- Upright long side of the welded skid under a steel water tank, one at the front and one at the rear.
- Datum: the middle of the tank's length, at floor level.
- Above: the tank's floor plate, 3,624 long, its underside at 100.
- Below: a 6 mm flat bar along the foot, welded to the outer side.
- From within, channels 100 high and two fork tubes butt against it. The tubes are 250 x 80 outside with 5 walls, centred 450 each side of the middle and 50 up. Truck forks must enter them from either long side.
- Lifting load: the empty tank with its loose steel, 2,000 kg over the whole length.
- Constant wet.
- Two per tank, 120 a year.

When the truck lifts, the tank's ends hang free beyond the forks. One side carries half of 2,000 kg, 2.7 N per millimetre, over 1,240 outside the fork opening. That is 2.1 kN m. A bare 100 x 6 strip would see about 210 MPa, close to the yield of S235. Welded to the floor plate and the foot bar it becomes the web of a flanged section, so 6 is enough.

The part is one laser-cut strip, 3,624 x 100, as long as the floor plate. Two openings of 240 x 70 match the inside of the fork tubes, so the tubes weld on behind and the forks meet no step. Only 15 of web is left above and below each opening, and there the tube's own walls carry on. The openings have 5 corner radii, like the tubes. It is painted with the welded tank.

The part in build123d (millimetres):

```python
"""Skid web, drawn lying flat: x runs along the tank from its middle, y is the height above the floor, and z runs outward from the face that the channels and tubes meet."""

import math
from build123d import *

TANK_L = 3600
TANK_LIP = 12
SKID_H = 100
SKID_T = 6
FORK_X, FORK_W, FORK_H, FORK_T = 450, 250, 80, 5
ORIGIN = (0, 0)


def oblong(u0, u1, v0, v1, r=0):
    return [(u, v, r) for u, v in ((u0 + r, v0 + r), (u1 - r, v0 + r), (u1 - r, v1 - r), (u0 + r, v1 - r))]


def centred(w, h, r=0, at=ORIGIN):
    return oblong(at[0] - w / 2, at[0] + w / 2, at[1] - h / 2, at[1] + h / 2, r)


def rim(circles, grow=0):
    """A closed line that runs anticlockwise round circles (u, v, r) like a belt. r is negative in a hollow and 0 at a sharp corner."""
    circles = [(Vector(c[0], c[1]), (c[2] if len(c) > 2 else 0) + grow) for c in circles]
    if len(circles) == 1:
        return Wire.make_circle(circles[0][1], Plane(circles[0][0]))
    spans = []
    for (a, ra), (b, rb) in zip(circles, circles[1:] + circles[:1]):
        out = math.atan2((b - a).Y, (b - a).X) - math.acos((ra - rb) / (b - a).length)
        normal = Vector(math.cos(out), math.sin(out))
        spans.append((a + normal * ra, b + normal * rb, Vector(-normal.Y, normal.X)))
    edges = []
    for (start, end, heading), following in zip(spans, spans[1:] + spans[:1]):
        edges.append(Edge.make_line(start, end))
        if (following[0] - end).length > 1e-6:
            edges.append(Edge.make_tangent_arc(end, heading, following[0]))
    return Wire(edges)


def shape(circles, *holes):
    """A flat face inside one rim, less the holes."""
    return Face(rim(circles), [rim(h) for h in holes])


FEATURES = []


def note(kind, **sizes):
    FEATURES.append(dict(kind=kind, **sizes))


def plate(face, t):
    """A flat blank, t thick from z = 0."""
    note("sheet", face=face, t=t, bends=[])
    return face


def flat_piece(face, t):
    with BuildPart() as part:
        extrude(plate(face, t), t, dir=(0, 0, 1))
    return part.part


pockets = [centred(FORK_W - 2 * FORK_T, FORK_H - 2 * FORK_T, FORK_T, (x, SKID_H / 2)) for x in (FORK_X, -FORK_X)]

result = flat_piece(shape(oblong(-TANK_L / 2 - TANK_LIP, TANK_L / 2 + TANK_LIP, 0, SKID_H), *pockets), SKID_T)
```
